A delivery quadcopter's floor and deck are held apart at each corner by a post, which also carries one arm. Measure u outward along the arm from the craft's centre, v across it toward the side panel, z up from the ground. This post is for the front right and rear left corners, where v points right as one looks outward.

- Floor top z 241, deck underside z 331.3; an M3 screw from each at (u, v) = (146, 19) and (150, -33).
- Arm flange on u 162, axis at v 0, z 310: 18 mm pilot 2 mm long; four M4 screws at v ±6.25, 10.8 above and below; 3 mm dowel 12.5 below, standing out 2.5.
- The arm's plugs, 14.6 mm across, pass through.
- Side panel at 45 degrees, 122 mm from the centre line; M2.5 screws at u 152.7, v 19.8, z 249 and 323.
- Speed controller 38 x 28 x 9 mm inside, cooled by the post; M2.5 screws at v -2, z 253 and v -27, z 266.
- The next panel starts at v -38.
- 16 N m of bending from the arm; outdoors; 100 a year.

The post has to be stiff behind the arm, conduct heat behind the controller, and be light elsewhere. I mill it from 6061, which does all three and takes threads.

The block is 20 mm deep and pocketed from the back. Behind the arm a pad 10 mm thick stays. The two rows of M4 screws are 21.6 mm apart, so 16 N m pulls each upper or lower screw with at most 16,000 / (2 x 21.6) = 370 N. An 18 mm bore locates the pilot and lets the plugs through; a blind hole takes the dowel.

The rest of the face is 1.4 mm thick, with 2 mm ribs round it, and the controller lies flat against it. At the far edge a boss 8 mm high at each end takes an M3 thread.

The slanted side is needed only for screws, so it is cut away to two lugs 12 mm high, which take the panel's threads and the other two M3 threads.

The model, in CadQuery:

```python
"""Corner post right. x is u and z is the height above ground; the post is drawn with v along y and mirrored at the end, so that v then runs toward -y."""

import math
import cadquery as cq

SHEET = 1.0  # side panel
FLOOR_T, DECK_T = 1.0, 1.2
FLOOR_Z = 240
BAY_Z = FLOOR_Z + FLOOR_T
DECK_TOP = 332.5
DECK_Z = DECK_TOP - DECK_T
HALF_W = 123
CORNER_U = 162
ROOT2 = math.sqrt(2)
INNER_Y = HALF_W - SHEET
POST_FAR = 38
POST_DEEP = 20
POST_BACK = CORNER_U - POST_DEEP
POST_WALL, POST_PAD, POST_RIB = 1.4, 10, 2  # thickness of the face, behind the arm and round the pocket
POST_NEAR, POST_R = 11, 4.2  # the pocket's edge and corners
POST_BOSS = (8, 6)  # width and height of the two screw bosses inside the ribs
POST_WING = 12  # height of the two lugs behind the side panel
POST_PAD_Z, POST_PAD_FAR = 293, 15  # edges of the pad behind the arm
POST_FEET = [(146, 19), (150, -33)]  # u, v of the floor and deck screws, one on each side of the arm
PANEL_SCREW_X = 94
PANEL_SCREW_Z = (249, 323)
ESC_V = -14.5
ESC_HOLE_V = 12.5
ESC_HOLE_Z = (253, 266)
ARM_Z = 310
PILOT_D = 18
ROOT_PCD = 25
ROOT_SCREWS = [(ROOT_PCD / 2 * math.cos(math.radians(a)), ROOT_PCD / 2 * math.sin(math.radians(a))) for a in (60, 120, 240, 300)]  # v, h
DOWEL_D = 3
DOWEL_OUT = 2.5
DOWEL_H = -12.5
CLEAR = {2: 2.4, 2.2: 2.5, 2.5: 2.9, 2.9: 3.3, 3: 3.4, 4: 4.5}
PITCH = {2: 0.4, 2.5: 0.45, 3: 0.5, 4: 0.7, 5: 0.8}
FRAME_THREAD, PANEL_THREAD = (3, 9), (2.5, 6)  # size and depth of the tapped holes
LEAD_IN = 0.3


def rounded(corners):
    """A face through corners (x, y, radius)."""
    points = [(x, y) for x, y, _ in corners]
    sketch = cq.Sketch().polygon(points + points[:1])
    for x, y, r in corners:
        sketch = sketch.reset().vertices(cq.selectors.NearestToPointSelector((x, y, 0))).fillet(r)
    return sketch.reset()


ESC_SCREWS = [(ESC_V + ESC_HOLE_V, ESC_HOLE_Z[0]), (ESC_V - ESC_HOLE_V, ESC_HOLE_Z[1])]


def post_holes():
    """Tapped holes in the post's ends and in its slanted side."""
    ends = [((u, v, z), (0, 0, out), *FRAME_THREAD) for u, v in POST_FEET for z, out in ((BAY_Z, -1), (DECK_Z, 1))]
    side = ((PANEL_SCREW_X + INNER_Y) / ROOT2, (INNER_Y - PANEL_SCREW_X) / ROOT2)
    return ends + [((*side, z), (1 / ROOT2, 1 / ROOT2, 0), *PANEL_THREAD) for z in PANEL_SCREW_Z]


def post_pocket(thin):
    """The hollow between ribs and bosses, in v and z; its deep part leaves the pad behind the arm."""
    far, (wide, high) = POST_RIB - POST_FAR, POST_BOSS
    boss, z0, z1 = far + wide, BAY_Z + POST_RIB, DECK_Z - POST_RIB
    foot, head = BAY_Z + high + 2, DECK_Z - high - 2
    lower = [(far, head, POST_R), (far, foot, POST_R), (boss, foot, 1.5), (boss, z0, POST_R), (POST_NEAR - 3 * thin, z0, POST_R)]
    if thin:
        return rounded(lower + [(POST_NEAR - 3, POST_PAD_Z, POST_R), (-POST_PAD_FAR, POST_PAD_Z, POST_R), (-POST_PAD_FAR, head, POST_R)])
    return rounded(lower + [(POST_NEAR, z1, POST_R), (boss, z1, POST_R), (boss, head, 1.5)])


slant = INNER_Y * ROOT2
post = (
    cq.Workplane("XY", origin=(0, 0, BAY_Z))
    .polyline([
        (POST_BACK, -POST_FAR),
        (CORNER_U, -POST_FAR),
        (CORNER_U, slant - CORNER_U),
        (POST_BACK + 1.5, slant - POST_BACK - 1.5),
        (POST_BACK, slant - POST_BACK - 1.5),
    ])
    .close()
    .extrude(DECK_Z - BAY_Z)
)


def back():
    """The plane of the post's back, with v and z as its axes."""
    return cq.Workplane("YZ", origin=(POST_BACK, 0, 0))


# pilot and dowel bores, with a lead-in at their mouths
post = post.cut(back().moveTo(0, ARM_Z).circle(PILOT_D / 2).extrude(POST_DEEP))
post = post.cut(
    cq.Workplane("YZ", origin=(CORNER_U, 0, ARM_Z + DOWEL_H))
    .circle((DOWEL_D + 0.1) / 2)
    .extrude(-(DOWEL_OUT + 0.5))
)
post = post.faces(">X").edges("%CIRCLE").chamfer(LEAD_IN)

# the slanted side stays only as two lugs
post = post.cut(
    back()
    .moveTo(POST_NEAR + POST_RIB + POST_DEEP, (BAY_Z + DECK_Z) / 2)
    .rect(2 * POST_DEEP, DECK_Z - BAY_Z - 2 * POST_WING)
    .extrude(POST_DEEP)
    .edges("|X")
    .fillet(POST_R)
)

for thin, left in ((False, POST_PAD), (True, POST_WALL)):
    post = post.cut(back().placeSketch(post_pocket(thin)).extrude(POST_DEEP - left))

# clearance holes for the arm and ESC screws
post = post.cut(
    back().pushPoints([(v, ARM_Z + h) for v, h in ROOT_SCREWS]).circle(CLEAR[4] / 2).extrude(POST_DEEP)
)
post = post.cut(back().pushPoints(ESC_SCREWS).circle(CLEAR[2.5] / 2).extrude(POST_DEEP))

# a tapped hole's core runs three pitches deeper than its thread
for at, out, d, depth in post_holes():
    mouth = cq.Workplane(cq.Plane(origin=at, normal=out))
    post = post.copyWorkplane(mouth).hole(d, depth)
    post = post.copyWorkplane(mouth).hole(d - PITCH[d], depth + 3 * PITCH[d])

result = post.mirror("XZ")
```
